Behind the door opening of a dust- and rainproof panelboard runs a frame that carries the door's gasket, and this is its upper member, 3,000 a year. Take the middle of the clear opening's top edge, at the cover's back, as datum: matching side members meet it at x ±114, the cover's own opening ends 13 mm higher, and the foam gasket, 13 wide and 6 thick, must be squeezed to 4 when the door's inner face is level with the cover's back, pressing with some 26 N. A latch bar 19 wide shoots up at x −79.5 to 10.4 above the datum, its tip 4 to 9.5 behind it, and its ramp pulls forward with about 30 N on a seat 5.5 behind and 3.3 above; the plates over the live parts lie 39 behind, and no 12 mm finger may get between them and the frame.

One strip has to seat the gasket, hold the latch bar and close a gap, so it is a single folded section in 1.5 mm DC01. Laser and brake make it without a tool, and it is painted with the cover.

A 20° joggle sets the ledge 4 behind the cover, where a level door squeezes the gasket from 6 to 4. Outside the joggle, 15 mm of flat lies on the cover for spot welds. The ends are mitred to meet the side members.

The ledge's back lies at 4 + 1.5 = 5.5, just where the bar's ramp bears. The bar's slot is 48 wide and cuts 3.3 into the ledge, past the 3 mm bend, so the ramp meets flat metal. It goes 11.5 deep and clears the tip by 2.

The flange reaches 30 back and leaves 39 − 30 = 9 to the plates, less than a finger. One rear corner has a notch 8 deep but under 4 wide.

The model, in build123d:

```python
"""Frame top."""

import math
from build123d import *

SHEET = 1.5
OPENING_W = 254
LEDGE, JOGGLE, JOGGLE_ANGLE, FRAME_W = 13, 4, 20, 40
CLEAR_W = OPENING_W - 2 * LEDGE
FRAME_END_DEPTH = 30
BAR_SLOT, BAR_SLOT_DEPTH, BAR_SLOT_BACK = 48, 11.5, 3.3
LATCH_X = 79.5
DOWN = (Align.CENTER, Align.CENTER, Align.MAX)
SIDES = (1, -1)


def turned(point, angle, origin=(0, 0)):
    """The point turned by the angle, then counted from the origin."""
    c, s = math.cos(math.radians(angle)), math.sin(math.radians(angle))
    return origin[0] + c * point[0] - s * point[1], origin[1] + s * point[0] + c * point[1]


def heading(a, b):
    return math.degrees(math.atan2(b[1] - a[1], b[0] - a[0]))


def run(rise, angle):
    return rise / math.tan(math.radians(angle))


def folded(points, t, r=None):
    """The section of a folded sheet: points are the corners of one face, the metal lies to their left, r is the inner radius."""
    r = t if r is None else r
    ways = [heading(a, b) for a, b in zip(points, points[1:])]
    bends = [0] + [(b - a + 180) % 360 - 180 for a, b in zip(ways, ways[1:])] + [0]
    other = [turned((0, t / math.cos(math.radians(bend / 2))), way + bend / 2, p) for p, way, bend in zip(points, ways[:1] + ways, bends)]
    with BuildSketch() as section:
        Polygon(*points, *other[::-1], align=None)
        for p, q, bend in list(zip(points, other, bends))[1:-1]:
            for spot, radius in ((p, r + t * (bend > 0)), (q, r + t * (bend < 0))):
                fillet(section.vertices().sort_by_distance((*spot, 0))[0], radius)
    return section.sketch


def outline(*points):
    with BuildSketch() as shape:
        Polygon(*points, align=None)
    return shape.sketch


FRAME_KNEE, JOGGLE_RUN = LEDGE + 1, run(JOGGLE, JOGGLE_ANGLE)


def frame_section(depth):
    return [(FRAME_W, 0), (FRAME_KNEE + JOGGLE_RUN, 0), (FRAME_KNEE, -JOGGLE), (0, -JOGGLE), (0, -depth)]


def frame_strip(length, depth):
    """A mitred strip of the door frame, along x; y runs outward from the clear opening, z = 0 is the cover's back."""
    half, bend = length / 2, 2 * SHEET
    edge = [(half - 0.2, 0), (half - 0.2, bend), (half + bend, bend), (half + FRAME_W, FRAME_W)]
    extrude(Plane.YZ * folded(frame_section(depth), SHEET), amount=half + FRAME_W, both=True)
    extrude(outline(*edge, *[(-x, y) for x, y in edge[::-1]]), amount=-depth, mode=Mode.INTERSECT)
    toe, slope = half + FRAME_KNEE, math.hypot(JOGGLE, JOGGLE_RUN)
    for side in SIDES:  # on the joggle too, the mitre is square to the sheet
        wedge = outline((side * toe, 0), (side * (toe + JOGGLE_RUN), slope), (side * (half + FRAME_W), slope), (side * (half + FRAME_W), 0))
        extrude(Pos(0, FRAME_KNEE, -JOGGLE) * Rot(JOGGLE_ANGLE, 0, 0) * wedge, amount=bend, both=True, mode=Mode.SUBTRACT)


with BuildPart() as strip:
    frame_strip(CLEAR_W, FRAME_END_DEPTH)
    with Locations((-LATCH_X, 0, 0)):
        Box(BAR_SLOT, 2 * BAR_SLOT_BACK, BAR_SLOT_DEPTH, align=DOWN, mode=Mode.SUBTRACT)  # takes the latch bar
    with Locations((-CLEAR_W / 2, 0, -FRAME_END_DEPTH)):
        Box(8, 8, 16, mode=Mode.SUBTRACT)  # corner notch

result = strip.part
```
